Cold water enters the jacket of a heated tank through this fitting, which also carries the fill valve.

Datum: outer face of the jacket wall, 3 mm thick, with a 20.4 mm hole.

- Fixed to the wall for good, without a leak.
- The fill valve has a female G1/2 thread 13 mm deep and seals on a flat gasket, 12 × 18.5 × 2 mm, against the fitting's end.
- Supply pressure 4 bar.
- The jacket's open overflow copes with 0.4 L/s at most, so the fitting must hold the flow below that even with the valve fully open.
- The 310 L jacket should fill within half an hour.
- Cold water, wet surroundings.
- 120 a year.

Flow decides the bore. At 4 bar water reaches about 28 m/s, so a 4 mm hole passes 12.6 mm² × 28 m/s × 0.82 = 0.29 L/s. That is below the overflow's limit and fills the jacket in about 18 minutes. A 3 mm hole would take over half an hour.

The throttle is only 11 mm long; a 10 mm bore, 42 mm deep, leads to it from the valve.

The piece is turned from 304 bar, so that it welds to a stainless wall. A 20 mm spigot, 3 mm long, centres it in the hole and ends flush inside, and the 28 mm body gives a shoulder to weld round. The G1/2 thread is 16 mm long, with a 4 mm relief for the threading tool. The flat end leaves a land outside the 10 mm bore for the gasket.

CAD program (CadQuery, mm):

```python
"""Nipple."""

import cadquery as cq

WALL = 3
G12 = 20.955
NIPPLE_D, NIPPLE_L, NIPPLE_THREAD, NIPPLE_RELIEF, NIPPLE_NECK, NIPPLE_SPIGOT = 28, 50, 16, 4, 18, 20
NIPPLE_BORE, NIPPLE_BORE_L, THROTTLE_D = 10, 42, 4

shoulder = NIPPLE_L - NIPPLE_THREAD - NIPPLE_RELIEF
outline = [
    (0, -WALL),
    (NIPPLE_SPIGOT / 2, -WALL),
    (NIPPLE_SPIGOT / 2, 0),
    (NIPPLE_D / 2, 0),
    (NIPPLE_D / 2, shoulder),
    (NIPPLE_NECK / 2, shoulder),
    (NIPPLE_NECK / 2, shoulder + NIPPLE_RELIEF),
    (G12 / 2, shoulder + NIPPLE_RELIEF),
    (G12 / 2, NIPPLE_L - 1.5),
    (G12 / 2 - 1.5, NIPPLE_L),
    (0, NIPPLE_L),
]  # spigot, body, relief, G1/2

nipple = (
    cq.Workplane("XZ")
    .polyline(outline)
    .close()
    .revolve(360, (0, 0, 0), (0, 1, 0))
    .faces(">Z")
    .workplane(origin=(0, 0, NIPPLE_L))
    .cboreHole(THROTTLE_D, NIPPLE_BORE, NIPPLE_BORE_L)
)

result = nipple
```
